Fifteen of this sheet and one end sheet, 8 mm long together, form each of the four toothed cores of a stepper motor's rotor.

- The stator round it has a 26 mm bore and teeth 0.6 mm wide at 7.2° pitch. The air gap is 0.06 mm.
- Cores work in pairs, with a magnet ring of 22 mm between them. The second core of a pair must stand exactly half a tooth pitch from the first.
- Shaft: 8.04 mm seat with a keyway 2 mm wide, its floor 3.2 mm from the axis. The same keyway serves all cores.
- Torque 0.65 N m, shared by the four cores.
- The field in the teeth changes at up to 500 Hz.
- A core must hold together while it is pressed on.

Tooling money is short, and 1.8 million sheets are needed a year.

One die has to serve both cores of a pair. The answer is the place of the tab: the nearest tooth stands 1.8° from it, a quarter of the 7.2° pitch. Turn the core over and that tooth lies 1.8° to the other side, so the teeth have moved by 3.6°, half a pitch.

The sheet is M400-50A electrical steel, 0.5 mm thick against eddy currents, from a progressive die. It has 50 teeth, 0.6 mm wide and 0.6 mm high, to match the stator. The die cuts the outside at 26.08 mm. It is ground to 25.88 mm, the size in the model, on the finished rotor, because stacked punched edges can't hold the gap.

The bore is 8 mm, 0.04 mm tight on the shaft. The tab is 1.98 mm wide and 0.6 mm high, 0.2 mm clear of the keyway's floor.

Four half-sheared pegs on an 8.5 mm radius, 1.52 mm across, press into 1.5 mm pits in the next sheet. The end sheet has holes right through and no pegs, so nothing stands out against the magnet.

The model, in FreeCAD:

```python
"""Rotor lamination."""

import math
import FreeCAD as App
import Part
from FreeCAD import Vector

SHEET = 0.5
BORE_D = 26  # the stator's bore, H6
DIMPLE_D = 1.5  # half-sheared pegs lock each sheet to the next
DIMPLE_H, DIMPLE_PRESS = SHEET / 2, 0.02
TEETH = 50
TOOTH_PITCH = 360 / TEETH
TOOTH_W = 0.6  # 0.37 of the pitch
TOOTH_H = 0.6
GULLET_W = 0.7  # at its root
AIR_GAP = 0.06  # wider than the fits, heat and the magnets' pull set the rotor off centre
ROTOR_D = BORE_D - 2 * AIR_GAP  # h5, ground on the finished rotor
CORE_BORE = 8
KEY_W, KEY_H, KEY_R, KEY_PLAY = 2, 0.6, 0.25, 0.02  # a tab in each sheet's bore
TOOTH_TWIST = TOOTH_PITCH / 4  # from the tab to the nearest tooth: a core that is turned over stands half a pitch on
ROTOR_DIMPLE_R = 8.5
ROTOR_DIMPLES = 4


def polar(radius, degrees):
    return radius * math.cos(math.radians(degrees)), radius * math.sin(math.radians(degrees))


ROTOR_DIMPLE_CENTRES = [polar(ROTOR_DIMPLE_R, 360 * k / ROTOR_DIMPLES) for k in range(ROTOR_DIMPLES)]


def gullet(diameter, way):
    """The gap between two teeth on the x axis, cut outward (1) or inward (-1) from the air gap."""
    tip, root = diameter / 2, diameter / 2 + way * TOOTH_H
    half = polar(tip, TOOTH_PITCH / 2)[1] - TOOTH_W / 2
    over, wide = tip - way * TOOTH_H / 2, half + (half - GULLET_W / 2) / 2
    corners = [(over, -wide), (root, -GULLET_W / 2), (root, GULLET_W / 2), (over, wide), (over, -wide)][::way]
    gap = Part.Face(Part.makePolygon([Vector(x, y, 0) for x, y in corners]))
    return gap.extrude(Vector(0, 0, SHEET))


def rotor_outline(diameter=ROTOR_D):
    gap = gullet(ROTOR_D, -1)
    gaps = [gap.rotated(Vector(0, 0, 0), Vector(0, 0, 1), TOOTH_TWIST + k * TOOTH_PITCH) for k in range(TEETH)]
    return Part.makeCylinder(diameter / 2, SHEET).cut(gaps)


def keyed_bore():
    """A core's bore, with the tab on the y axis."""
    tip = CORE_BORE / 2 - KEY_H
    side = (KEY_W - KEY_PLAY) / 2
    foot = math.sqrt((CORE_BORE / 2) ** 2 - side**2)
    flat = side - KEY_R
    mid_x, mid_y = flat + KEY_R * math.sqrt(0.5), tip + KEY_R * (1 - math.sqrt(0.5))
    bore = Part.Wire([
        Part.Arc(Vector(side, foot, 0), Vector(0, -CORE_BORE / 2, 0), Vector(-side, foot, 0)).toShape(),
        Part.LineSegment(Vector(-side, foot, 0), Vector(-side, tip + KEY_R, 0)).toShape(),
        Part.Arc(Vector(-side, tip + KEY_R, 0), Vector(-mid_x, mid_y, 0), Vector(-flat, tip, 0)).toShape(),
        Part.LineSegment(Vector(-flat, tip, 0), Vector(flat, tip, 0)).toShape(),
        Part.Arc(Vector(flat, tip, 0), Vector(mid_x, mid_y, 0), Vector(side, tip + KEY_R, 0)).toShape(),
        Part.LineSegment(Vector(side, tip + KEY_R, 0), Vector(side, foot, 0)).toShape(),
    ])
    return Part.Face(bore).extrude(Vector(0, 0, SHEET))


dimples = ROTOR_DIMPLE_CENTRES
last = False

sheet = rotor_outline().cut(keyed_bore())
sheet = sheet.cut([Part.makeCylinder(DIMPLE_D / 2, SHEET if last else DIMPLE_H, Vector(x, y, 0)) for x, y in dimples])
if not last:
    pegs = [Part.makeCylinder((DIMPLE_D + DIMPLE_PRESS) / 2, DIMPLE_H, Vector(x, y, SHEET)) for x, y in dimples]
    sheet = sheet.fuse(pegs)

result = sheet.removeSplitter()
Part.show(result)
```
